- A gas spring that holds up an instrument's door needs a fixed pivot on the frame, 600 a year.
- Datum: the inner face of a 10 mm aluminium frame plate with an M5 thread. The plate is a band 41 mm high here, and the thread lies 14 above its lower edge.
- The spring's eye is 6 mm wide with an 8.1 bore. Its middle plane stands 16.75 from the datum, and it must turn freely.
- An M5 screw with a washer 10 across and 1 thick holds the pivot from the free end.
- Load: 90 N across the axis. The eye turns a little each time the door is opened.
- Indoors, no lubrication after assembly.

If the screw clamped the eye itself, the eye would bind or the screw would work loose. So the screw clamps this spacer and the eye turns on it. It is turned from stainless 303, drilled 5.3 and parted off the bar.

The journal is 8 mm in diameter and 6.4 long, which leaves the 6 mm eye 0.2 at each side. The washer overlaps the journal and keeps the eye on.

The rest is a foot of 16 mm diameter and 13.55 long. It forms the eye's inner shoulder and spreads the load on the plate. The spring's moment is 90 x 16.75 = 1,510 N mm. A ring 16 by 5.3 stays shut under that if the screw pulls with 1,510 / 2.2 = 690 N, which an M5 screw gives easily. The foot also stays well inside the 41 mm band.

The model, in FreeCAD:

```python
"""Anchor spacer. Its foot stands on z = 0."""

import FreeCAD as App
import Part
from FreeCAD import Vector

UPRIGHT_X = (414, 424)
STRUT_X = 397.25
ANCHOR = (16, 8, 6.4, 5.3)


def spun(points):
    """A profile of (radius, z) revolved about z."""
    corners = [Vector(r, 0, z) for r, z in points]
    profile = Part.Face(Part.makePolygon(corners + corners[:1]))
    return profile.revolve(Vector(0, 0, 0), Vector(0, 0, 1), 360)


ANCHOR_END = STRUT_X - ANCHOR[2] / 2

(foot, journal, length, bore), top = ANCHOR, UPRIGHT_X[0] - ANCHOR_END

result = spun([
    (bore / 2, 0),
    (foot / 2, 0),
    (foot / 2, top - length),
    (journal / 2, top - length),
    (journal / 2, top - 0.3),
    (journal / 2 - 0.3, top),
    (bore / 2, top),
])
Part.show(result)
```
